Each side wall of the vehicle has an opening 920 mm long and 430 mm high, between two horizontal 30 mm square profiles. Design the upright that divides it, 743 mm from the front end.

Two flush panels meet here, one on each side, and both need fixing along this upright by clip blocks made for 8 mm slots. The horizontal profiles have a 9 mm hole on the upright's axis. Under the lower one lies the 6.35 mm base plate; on the upper one lies a 1.5 mm sheet foot, which the same joint should hold down.

The roller deck's rear support stands on the upper profile 34 mm behind this axis, and presses with up to 250 N as a load crosses the side. Stay within the wall's 30 mm. Indoor use, 60 a year.

Two panels need slots facing both ways, and the wall is 30 mm thick, so a length of the same 30 mm square slotted profile answers both. It is 6063, sawn to 430 mm and anodised. About 410 mm² of metal carries 250 N at 0.6 MPa; as a prop close to the deck's support, it keeps the upper profile from bending over its whole 920 mm.

The joint goes through the ends. The 6.8 mm core is tapped M8, 22 mm deep, at top and bottom. A 50 mm screw from below passes 36.4 mm of base plate and profile and has 13.6 mm left for the thread. From above it passes 31.5 mm and enters 18.5 mm, which the tapped depth still takes. The same top screw clamps the sheet foot. No angle brackets stand in the way of the panels, and both ends are alike, so it can't be fitted upside down.

CAD program (build123d, mm):

```python
"""Mullion."""

from functools import cache
from build123d import *

FRAME_Z0 = 110
FRAME_Z1 = 600
PROFILE, CORE_D, CORE_TAP = 30, 6.8, 22
SLOT_W, SLOT_LIP, SLOT_ROOM, SLOT_DEPTH = 8.2, 2.2, 16.5, 9
OPEN_Z0, OPEN_Z1 = FRAME_Z0 + PROFILE, FRAME_Z1 - PROFILE


def holes(plane, points, d, depth=None):
    with Locations(plane), Locations(*points):
        Hole(d / 2, depth)


@cache
def cell_cuts():
    """The four T-slots and the core of one 30 x 30 cell."""
    face, floor = PROFILE / 2, PROFILE / 2 - SLOT_DEPTH
    half = [(SLOT_W / 2, face), (SLOT_W / 2, face - SLOT_LIP), (SLOT_ROOM / 2, face - SLOT_LIP), (SLOT_ROOM / 2, floor + (SLOT_ROOM - SLOT_W) / 2), (SLOT_W / 2, floor)]
    with BuildSketch() as cuts:
        with PolarLocations(0, 4):
            Polygon(*half[::-1], *[(-u, v) for u, v in half], align=None)
        Circle(CORE_D / 2)
    return cuts.sketch


@cache
def rail_section():
    with BuildSketch() as section:
        RectangleRounded(PROFILE, PROFILE, 2)
        add(cell_cuts(), mode=Mode.SUBTRACT)
    return section.sketch


with BuildPart() as part:
    extrude(rail_section(), amount=OPEN_Z1 - OPEN_Z0)
    for z in (0, OPEN_Z1 - OPEN_Z0):
        holes(Plane.XY.offset(z), [(0, 0)], 8, CORE_TAP)

result = part.part
```
